This toothed wheel has to turn round a fixed post that stands inside it. Heights are from the underside of its teeth. The post is 7.6 mm across up to 1.45 mm and 5.55 mm across up to 2.55 mm, with a bush face at 2.65 mm. A steel pinion of 12 teeth, module 0.3 and shift +0.4, drives it at 9.6 mm centres and 4.33 to 1, with teeth from -0.2 to 1.4 mm; directly above that, from 1.45 mm, a 6.4 mm gear turns on the same axis. The wheel passes 0.17 N·m to its own pinion of 12 teeth, module 0.4 and shift +0.4, which is pressed in by an end turned down to 5 mm and runs on the bush. A further wheel passes over at 6.8 mm. Servo production takes 20,000 a year.

The teeth have to lie beside the post and the pinion above it, so the wheel becomes a hat. The brim has 52 teeth with a shift of -0.4 and is 1.2 mm thick, which leaves 0.25 mm under the 6.4 mm gear that its rim passes.

The hollow is 8.2 mm across and 2.8 mm deep: 0.3 mm clear beside the post and 0.15 mm above the bush. The outside is 10 mm, for a 0.9 mm wall, and the crown is 2 mm thick to grip the pinion. The hat ends at 4.8 mm, 2 mm below the wheel that passes over.

I turn it from 16MnCr5 bar, hollow it from the back, hob the brim and case-harden the teeth. The crown's hole is broached to the shape of the pinion's 12 turned-down teeth, 0.015 mm tight, so the teeth carry the torque and the press only holds the two together. The hole has the pinion's own arcs and curved flanks, and is 4.985 mm across the tips and 4.105 mm across the roots, against 5 and 4.12 mm on the pinion. Straight lines between the same corners would make it 4.94 and 4.09 mm, and so up to 0.06 mm tight, which is too much for steel in steel.

CAD program (CadQuery, mm):

```python
"""Second wheel. Hat-shaped, to clear the fixed post inside it."""

import math
import cadquery as cq

lead_in = 0.3


class Teeth:
    def __init__(self, module, count, shift, thinning, topping=0):
        self.module = module
        self.count = count
        self.shift = shift
        self.thinning = thinning
        self.topping = topping


shift, pressure_angle = 0.4, 20
metal_thinning = 0.02
second_wheel_teeth = Teeth(0.3, 52, -shift, metal_thinning)
second_pinion_teeth = Teeth(0.4, 12, shift, metal_thinning)


def tip_d(teeth):
    return round(teeth.module * (teeth.count + 2 + 2 * teeth.shift) - 2 * teeth.topping, 2)


def root_d(teeth):
    return round(teeth.module * (teeth.count - 2.5 + 2 * teeth.shift), 2)


hub_press = 0.015
second_wheel_t = 1.2
second_spigot_d = 5
hat_d, hat_bore_d, hat_h, crown_t = 10, 8.2, 4.8, 2


def polar(r, angle):
    return r * math.cos(angle), r * math.sin(angle)


def flank(teeth, outer_d=None, steps=4):
    """Radius and half the tooth's angle, up one involute flank."""
    module, count, x, thinning = teeth.module, teeth.count, teeth.shift, teeth.thinning
    alpha = math.radians(pressure_angle)
    base = module * count / 2 * math.cos(alpha)
    half = (math.pi / 2 + 2 * x * math.tan(alpha) - thinning / module) / count + math.tan(alpha) - alpha
    rolls = [math.sqrt(max((d / 2 / base) ** 2 - 1, 0)) for d in (root_d(teeth), outer_d or tip_d(teeth))]
    rolls = [rolls[0] + (rolls[1] - rolls[0]) * k / steps for k in range(steps + 1)]
    return [(base * math.hypot(1, t), half - t + math.atan(t)) for t in rolls]


def gear_outline(teeth, outer_d=None, press=0):
    """A spur gear with a tooth on +x. With the spigot's outer_d and a press, it is the toothed hole that grips a pinion's spigot."""
    side = [(r - press / 2, half) for r, half in flank(teeth, outer_d)]
    root, pitch = (root_d(teeth) - press) / 2, 2 * math.pi / teeth.count
    (foot, foot_half), (tip, tip_half) = side[0], side[-1]
    outline = cq.Workplane("XY").moveTo(*polar(root, -foot_half))
    for at in (k * pitch for k in range(teeth.count)):
        outline = (
            outline.lineTo(*polar(foot, at - foot_half))
            .spline([polar(r, at - half) for r, half in side[1:]], includeCurrent=True)
            .threePointArc(polar(tip, at), polar(tip, at + tip_half))
            .spline([polar(r, at + half) for r, half in side[-2::-1]], includeCurrent=True)
            .lineTo(*polar(root, at + foot_half))
            .threePointArc(polar(root, at + pitch / 2), polar(root, at + pitch - foot_half))
        )
    return outline.close()


wheel = (
    gear_outline(second_wheel_teeth)
    .extrude(second_wheel_t)
    .union(cq.Workplane("XY").circle(hat_d / 2).extrude(hat_h))
    .faces(">Z")
    .edges()
    .chamfer(lead_in)
    .cut(cq.Workplane("XY").circle(hat_bore_d / 2).extrude(hat_h - crown_t))
    .cut(gear_outline(second_pinion_teeth, second_spigot_d, hub_press).extrude(hat_h))
)

result = wheel
```
